- Link of a folding door closer arm. It carries torque from the closer's spindle to the elbow pivot.
- Datum: the elbow axis. The spindle axis is parallel to it, 265 mm away.
- At the elbow: a pin with a 7 mm tenon, and a 14 mm collar that seats on the lower face.
- At the spindle: a low-carbon steel hub, 20 mm across, stands on the upper face. Its spigot is an 8.8 mm square with 2.5 mm corner radii, sides parallel to the link.
- Worst load: 60 N m at the spindle. At the elbow that is 226 N across the link and 330 N along it, acting 10 mm below the lower face, plus up to 42 N parallel to the elbow axis, 13 mm nearer the spindle, if the arm is fitted off height. No permanent set.
- The whole product must stay under 500 g, and this is its longest piece.
- Indoors, black. 200,000 a year.

The load is mostly bending in the plane of the link, so I use a flat bar on its wide side: 20 × 5 mm. At the hub's edge, 10 mm from the spindle axis, that gives 226 × 255 / 333 mm³ = 173 MPa. The 330 N acts 12.5 mm off mid-thickness and adds about 50 MPa. The 42 N bends it flatwise: 42 × 242 / 83 mm³ = 122 MPa. The sum, about 345 MPa, would bend S235 for good. S355 just holds it, and also welds well.

The bar is pierced and cropped from stock of its own width, then tumbled, which rounds the edges by about 0.4 mm. The elbow hole is 7 mm, for the tenon to fill as it is riveted. The hub's hole is a 9 mm square, 0.2 mm over the spigot, so the hub can only go in square to the bar. The ends run 9 and 10 mm past the centres. That leaves at least 4.9 mm of steel round the holes, about one thickness, for piercing. Black paint goes on after welding.

CAD program (CadQuery, mm):

```python
"""Main arm."""

import cadquery as cq

ARM_L, ARM_W, ARM_T = 265, 20, 5  # between centres, width, thickness
ELBOW_END, HUB_END = 9, 10  # from a centre to the end
ARM_END_R, ARM_CORNER_R = 11, 5
ARM_EDGE_R = 0.4
SPIGOT, SPIGOT_R, SPIGOT_PLAY = 8.8, 2.5, 0.2  # a square that centres the hub in the arm and keeps it square to the bar
ELBOW_TENON_D = 7

middle = ((ARM_L + HUB_END - ELBOW_END) / 2, 0, 0)
arm = (
    cq.Workplane("XY", origin=middle)
    .slot2D(ELBOW_END + ARM_L + HUB_END, 2 * ARM_END_R)
    .extrude(ARM_T)
    .intersect(cq.Workplane("XY", origin=middle).rect(2 * ARM_L, ARM_W).extrude(ARM_T))
    .edges("|Z")
    .fillet(ARM_CORNER_R)
    .faces("|Z")
    .edges()
    .fillet(ARM_EDGE_R)
    .faces(">Z")
    .workplane(origin=(0, 0, 0))
    .hole(ELBOW_TENON_D)
)

spigot_hole = (
    cq.Workplane("XY", origin=(ARM_L, 0, 0))
    .rect(SPIGOT + SPIGOT_PLAY, SPIGOT + SPIGOT_PLAY)
    .extrude(ARM_T)
    .edges("|Z")
    .fillet(SPIGOT_R)
)

result = arm.cut(spigot_hole)
```
